Two road wheels of a tracked chassis hang in a rocking carrier made of two side members on a pivot tube. This is the member next to the body; it also has to end the rocking.

From the pivot's axis: the steel tube, 32 mm in diameter, passes through and is fixed to it. The wheel axles lie 75 mm to each side and 55 mm below. They are 20 mm in diameter with two flats 16 mm apart at the end, must not turn, and must come out downward. A 26 mm collar and a 25 mm washer clamp the member at each axle.

A fixed steel tab, 16 mm wide and centred under the pivot, reaches through the member's plane from 28 to 42 mm below the axis. Rocking must stop against it at 10 degrees each way. At worst one wheel takes 2,200 N while the other hangs free. The belt runs 100 mm below the axis. Yearly need 480; mud throughout.

An inverted V is the direct path from two axles to one pivot, so the plate has a crown of 27 mm radius round the tube and a toe of 17 mm radius at each axle. It is 5 mm S235, laser cut, with every working edge in the same cut.

Each axle sits in a slot open at the bottom. The slot is 16.4 mm wide, so the flats can't turn, and its closed end is rounded to the axle, so ground load presses the axle home. The mouth is flared to find it.

The notch for the tab has flanks drawn at 10 degrees, so each lies flat on the tab at the end of the swing. There the raised wheel's lever has grown to 83 mm, so with 2,200 N on it the flank takes 2,200 × 83 / 35 = 5,200 N. Over 14 × 5 mm that is 75 MPa. The notch ends 23 mm below the pivot, which clears the tab by 3 mm even at the end of the swing and leaves 7 mm of plate under the tube.

The model, in build123d:

```python
"""Inner bogie plate. The flanks of its notch lie flat on the stop tab at each end of the swing."""

import math
from build123d import *

BOGIE_PLATE = 5
TAB = 16
CUT_PLAY = 0.4
CARCASS = 12
LUG_H = 14
WHEEL_D = 90
ROAD_Z = CARCASS + LUG_H + WHEEL_D / 2
WHEEL_BEARING = (20, 42, 12)
PIVOT_Z = 126
BOGIE_HALF, BOGIE_DROP, BOGIE_SWING = 75, PIVOT_Z - ROAD_Z, 10
BOGIE_CROWN_R, BOGIE_TOE_R, BOGIE_CROTCH = 27, 17, 42
AXLE_FLATS = 16
BOGIE_TUBE_D = 32
NOTCH_TOP = 24


def bogie_outline():
    """An inverted V about the pivot; the ground presses each axle against the round end of its slot."""
    toe = Vector(BOGIE_HALF, -BOGIE_DROP)
    crotch = Vector(0, -BOGIE_CROTCH)
    back = math.degrees(math.atan2(toe.Y, toe.X) + math.acos((BOGIE_CROWN_R - BOGIE_TOE_R) / toe.length))
    sole = math.degrees(math.atan2(toe.Y - crotch.Y, toe.X) - math.acos(-BOGIE_TOE_R / (toe - crotch).length))
    shoulder = Vector(BOGIE_CROWN_R, 0).rotate(Axis.Z, back)
    instep, tip, heel = (toe + Vector(BOGIE_TOE_R, 0).rotate(Axis.Z, a) for a in (back, (back + sole) / 2, sole))
    with BuildSketch() as slot:
        Circle((WHEEL_BEARING[0] + CUT_PLAY) / 2)
        Rectangle(2 * BOGIE_TOE_R, 2 * BOGIE_TOE_R, align=(Align.CENTER, Align.MAX))
        Rectangle(AXLE_FLATS + CUT_PLAY, 4 * BOGIE_TOE_R, mode=Mode.INTERSECT)
        with Locations((0, -BOGIE_TOE_R)):
            Trapezoid(AXLE_FLATS + 8, 10, 68)
    with BuildSketch() as s:
        with BuildLine():
            RadiusArc((0, BOGIE_CROWN_R), shoulder, BOGIE_CROWN_R)
            Line(shoulder, instep)
            ThreePointArc(instep, tip, heel)
            Line(heel, crotch)
            mirror(about=Plane.YZ)
        make_face()
        Circle((BOGIE_TUBE_D + CUT_PLAY) / 2, mode=Mode.SUBTRACT)
        with Locations((-BOGIE_HALF, -BOGIE_DROP), (BOGIE_HALF, -BOGIE_DROP)):
            add(slot.sketch, mode=Mode.SUBTRACT)
    return s.sketch


flank = [Vector(TAB / 2, -depth).rotate(Axis.Z, BOGIE_SWING) for depth in (BOGIE_DROP + BOGIE_TOE_R, NOTCH_TOP + 1)]
with BuildPart() as p:
    with BuildSketch():
        add(bogie_outline())
        Polygon(*[(v.X, v.Y) for v in flank], *[(-v.X, v.Y) for v in flank[::-1]], align=None, mode=Mode.SUBTRACT)
    extrude(amount=BOGIE_PLATE)

result = p.part
```
